Two hydraulic cylinders pull and push on the underside of a demolition arm, and a pair of these pieces joins them to its box tube. From the arm's root pivot, on the tube's centreline, the two 45 mm cylinder pins lie 1,285 mm along and 168 mm below, and 1,490 mm along and 219 mm below. The tube is 180 mm wide and 200 mm high, with corners of 24 mm radius, and the cylinders' eyes are 176 mm wide. At peak each piece takes 147 kN at the first pin and 114 kN at the second, mostly along the arm and in both directions. They work in dust and wet; 160 a year.

Both pins sit close together, so one plate per side carries both. Opposite pushes then partly cancel in the plate before they reach the tube.

I lay the plates on the tube's flanks, which sets them 180 mm apart and gives the eyes 2 mm on each side. The upper edge runs 52 mm below the centreline, where the flank is still flat, and the plate is about 840 mm long. This spreads the load over a long weld, and hollow curves lead down to the pins without a sharp corner.

The plate is 20 mm S355. At the first pin, 147,000 / (45 × 20) = 163 MPa presses on the bore, and the 140 mm wide eye sees 147,000 / (95 × 20) = 77 MPa across it. The outline is laser-cut; the two pin holes are bored to size.

CAD program (build123d, mm):

```python
"""Cylinder ear."""

import math
from build123d import *

def polar(radius, angle, centre=(0, 0)):
    return (centre[0] + radius * math.cos(math.radians(angle)), centre[1] + radius * math.sin(math.radians(angle)))


def bearing(a, b):
    return math.degrees(math.atan2(b[1] - a[1], b[0] - a[0]))


THROUGH = 2000  # the reach of a cut that goes through all
SMALL = 45
END_PLAY = 1
BUSH_FLANGE = 4
WIDE = 110
BOSS_HALF = 85
FORK_IN = BOSS_HALF + BUSH_FLANGE + END_PLAY
SECOND_EYE, THIRD_BASE = (1285, -168), (1490, -219)


def wrapped(circles):
    """The face inside a band laid anticlockwise round circles (x, y, radius); a negative radius is a hollow."""
    runs, edges = [], []
    for a, b in zip(circles, circles[1:] + circles[:1]):
        heading = bearing(a, b) - math.degrees(math.asin((b[2] - a[2]) / math.dist(a[:2], b[:2])))
        runs.append((polar(a[2], heading - 90, a), polar(b[2], heading - 90, b), heading))
    for (start, end, heading), following in zip(runs, runs[1:] + runs[:1]):
        edges.append(Edge.make_line(start, end))
        if math.dist(end, following[0]) > 1e-6:
            edges.append(Edge.make_tangent_arc(end, polar(1, heading), following[0]))
    return Face(Wire(edges))


def holes(diameter, points, plane=Plane.XY, depth=None):
    """Holes down from the plane, or right through."""
    with Locations(*[plane.location * Pos(*point) for point in points]):
        Cylinder(diameter / 2, depth or 2 * THROUGH, align=(Align.CENTER, Align.CENTER, Align.MAX if depth else Align.CENTER), mode=Mode.SUBTRACT)


with BuildPart() as plate:
    extrude(wrapped([(880, -62, 10), (930, -480, -400), (*SECOND_EYE, 70), (1330, -555, -300), (*THIRD_BASE, 68), (1700, -290, -140), (1700, -98, 10), (1640, -72, 20)]), amount=WIDE - FORK_IN)
    holes(SMALL, [SECOND_EYE, THIRD_BASE])

result = plate.part
```
